We need the pipe between a diesel's turbocharger and the rest of its exhaust, low down beside the hull's wall.

Origin: centre of the pipe's upper end. There a bellows with a 60 mm end is welded on; it arrives along y, from the +y side, and takes up the engine's rocking. The lower end is at x = 170, y = -590, z = -368 and also points along y. A sleeve clamp, 70 mm long, butts it there to another 60 mm pipe.

The wall's inner face is the plane x = 219. The pipe gets a 15 mm heat wrap, since oil hoses pass nearby. Gas temperatures are those of a loaded diesel. Yearly need: 40.

Both ends point the same way, so the whole pipe can lie in one plane. Two equal and opposite bends of about 77.5° do it, with the tube rolled exactly half a turn between them, which makes it quick to set up and easy to check on a flat table.

I use 60 × 2 tube in 304 stainless, to match both neighbours and stand the heat. Both bends have a 90 mm centreline radius, so one bending die serves. Between them lie 271 mm of straight tube, enough for the bender to clamp.

The lower run is straight for 308 mm, which gives the sleeve clamp a true end. Its axis is 49 mm from the wall. With the wrap the pipe is 45 mm in radius, so 4 mm of air remain.

The part in CadQuery (millimetres):

```python
"""Downpipe, in the hull's coordinates: the centre of its upper end, the brief's origin, lies at (215, 1270, 800)."""

import math
import cadquery as cq

SKIN = 2
SILENCER_Z = 405
EXHAUST_D = 60
EXHAUST_UP = 27
EXHAUST_X = 385
EXHAUST_BEND = 90
EXHAUST_JOINT = 680
TURBINE, BELLOWS_L, DOWNPIPE_Y = (215, 150, 300), 110, (1150, 1060)  # the turbine's outlet on the engine; y of the downpipe's bends
FLYWHEEL_Y = 1230
CRANK_Z = 500


def course(points):
    """Lines through points; a point with a radius after its coordinates is rounded off."""
    spots, edges = [(cq.Vector(*p), r) for p, r in points], []
    end = spots[0][0]
    for k in range(1, len(spots) - 1):
        p, r = spots[k]
        back, on = (spots[k - 1][0] - p).normalized(), (spots[k + 1][0] - p).normalized()
        half = back.getAngle(on) / 2
        start = p + back * (r / math.tan(half))
        middle = p + (back + on).normalized() * (r / math.sin(half) - r)
        edges.append(cq.Edge.makeLine(end, start))
        end = p + on * (r / math.tan(half))
        edges.append(cq.Edge.makeThreePointArc(start, middle, end))
    edges.append(cq.Edge.makeLine(end, spots[-1][0]))
    return cq.Workplane(obj=cq.Wire.assembleEdges(edges))


def downpipe_course():
    """From the bellows down to the tub's right wall, and back along it under the hoses."""
    x, y, z = (cq.Vector(0, FLYWHEEL_Y, CRANK_Z) + cq.Vector(*TURBINE)).toTuple()
    low = SILENCER_Z + EXHAUST_UP
    return [
        ((x, y - BELLOWS_L, z), 0),
        ((x, DOWNPIPE_Y[0], z), EXHAUST_BEND),
        ((EXHAUST_X, DOWNPIPE_Y[1], low), EXHAUST_BEND),
        ((EXHAUST_X, EXHAUST_JOINT, low), 0),
    ]


points = downpipe_course()
d = EXHAUST_D
wall = SKIN

path = course(points)
result = (
    cq.Workplane("XZ", origin=points[0][0])
    .circle(d / 2)
    .circle(d / 2 - wall)
    .sweep(path)
)
```
